- The gear that turns the road wheels of a small toy robot, fixed to their steel axle.
- Datum: the robot's middle plane, measured along the axle.
- Driving gear: acetal, 36 teeth, module 0.5, 20°, teeth between 6.3 and 9.1 mm, axis 14 mm away. This gear should turn 1.8 times as fast.
- Axle: a knurled seat of 3.6 mm diameter from 3.5 to 9 mm, with a 5 mm collar on its inner side. The rest is 3 mm, with a knurl for the wheel at the end.
- It is pushed on from that end.
- A bearing starts at 10.5 mm. A cover limits the radius to 5.9 mm.
- The axle can shift 0.35 mm either way.
- Torque: up to 53 mN m when a child blocks the wheels. Speed: 163 rpm.
- 60,000 a year.

Running 1.8 times as fast as 36 teeth needs 20 teeth, and their 14 mm centre distance at module 0.5 confirms it. The tip radius is 5.5 mm, inside the 5.9 allowed.

With the wheels blocked, the teeth carry up to 53 / 5 = 10.6 N. Over the mate's 2.8 mm width the root stress is 10.6 / (2.8 × 0.5 × 0.32) = 24 MPa. PA6 bears that, and it runs against acetal without the wear of like on like. It is moulded.

The teeth extend from 5.9 to 9.5 mm, 0.4 mm past the mate on each side, so axle play alone never narrows the contact.

A 6.8 mm hub carries the bore on to the collar. That gives more than 5 mm of grip and a positive stop. The bore is 0.03 mm under the 3.6 mm seat, yet passes freely over the thinner axle end and its knurl. Lead-ins at both ends start it straight.

The model, in FreeCAD:

```python
"""Axle gear."""

import math
import FreeCAD as App
import Part
from FreeCAD import Vector

HUB_TIGHT = 0.03
MODULE = 0.5
THINNING = 0.05
AXLE_GEAR = 20
IDLER_FACE = (6.3, 9.1)
AXLE_GEAR_HUB = (3.5, IDLER_FACE[1] + 0.4)
AXLE_SEAT_D = 3.6


def slope(degrees):
    return math.tan(math.radians(degrees))


def closed(arcs):
    """A face from arcs (start, middle, end), or sharp corners, joined by straight lines."""
    edges = []
    for this, following in zip(arcs, arcs[1:] + arcs[:1]):
        if len(this) == 3:
            edges.append(Part.Arc(*this).toShape())
        edges.append(Part.LineSegment(this[-1], following[0]).toShape())
    return Part.Face(Part.Wire(edges))


def boss(d, z0, z1):
    return Part.makeCylinder(d / 2, z1 - z0, Vector(0, 0, z0))


def polar(r, degrees):
    return Vector(r * math.cos(math.radians(degrees)), r * math.sin(math.radians(degrees)), 0)


def half_tooth(count, shift, r):
    """Half the angle, in degrees, that an involute tooth fills at radius r."""
    pitch, involute = MODULE * count / 2, lambda a: math.tan(a) - a
    thick = MODULE * (math.pi / 2 + 2 * shift * slope(20)) - THINNING
    return math.degrees(thick / 2 / pitch + involute(math.radians(20)) - involute(math.acos(min(pitch * math.cos(math.radians(20)) / r, 1))))


def spur(count, z0, z1, shift=0):
    """Spur teeth between two faces; a tooth points along +X."""
    pitch = MODULE * count / 2
    root, tip = pitch + MODULE * (shift - 1.25), pitch + MODULE * (shift + 1)
    start, arcs = max(root, pitch * math.cos(math.radians(20))), []
    for k in range(count):
        rising, falling = ([polar(r, 360 * k / count + hand * half_tooth(count, shift, r)) for r in (start, (start + tip) / 2, tip)] for hand in (-1, 1))
        feet = [[polar(root, 360 * k / count + hand * half_tooth(count, shift, start))] for hand in (-1, 1)] if start > root + 0.05 else []
        arcs += feet[:1] + [rising, falling[::-1]] + feet[1:]
    return closed(arcs).translated(Vector(0, 0, z0)).extrude(Vector(0, 0, z1 - z0))


def through(shape, d, z0, z1):
    """A bore on the axis with a lead-in at each end."""
    shape = shape.cut(boss(d, z0, z1))
    shape = shape.cut(Part.makeCone(d / 2 + 0.25, d / 2, 0.25, Vector(0, 0, z0)))
    return shape.cut(Part.makeCone(d / 2, d / 2 + 0.25, 0.25, Vector(0, 0, z1 - 0.25)))


def make_axle_gear():
    part = spur(AXLE_GEAR, IDLER_FACE[0] - 0.4, AXLE_GEAR_HUB[1])
    part = part.fuse(boss(AXLE_SEAT_D + 3.2, *AXLE_GEAR_HUB)).removeSplitter()
    return through(part, AXLE_SEAT_D - HUB_TIGHT, *AXLE_GEAR_HUB)


result = make_axle_gear()
Part.show(result)
```
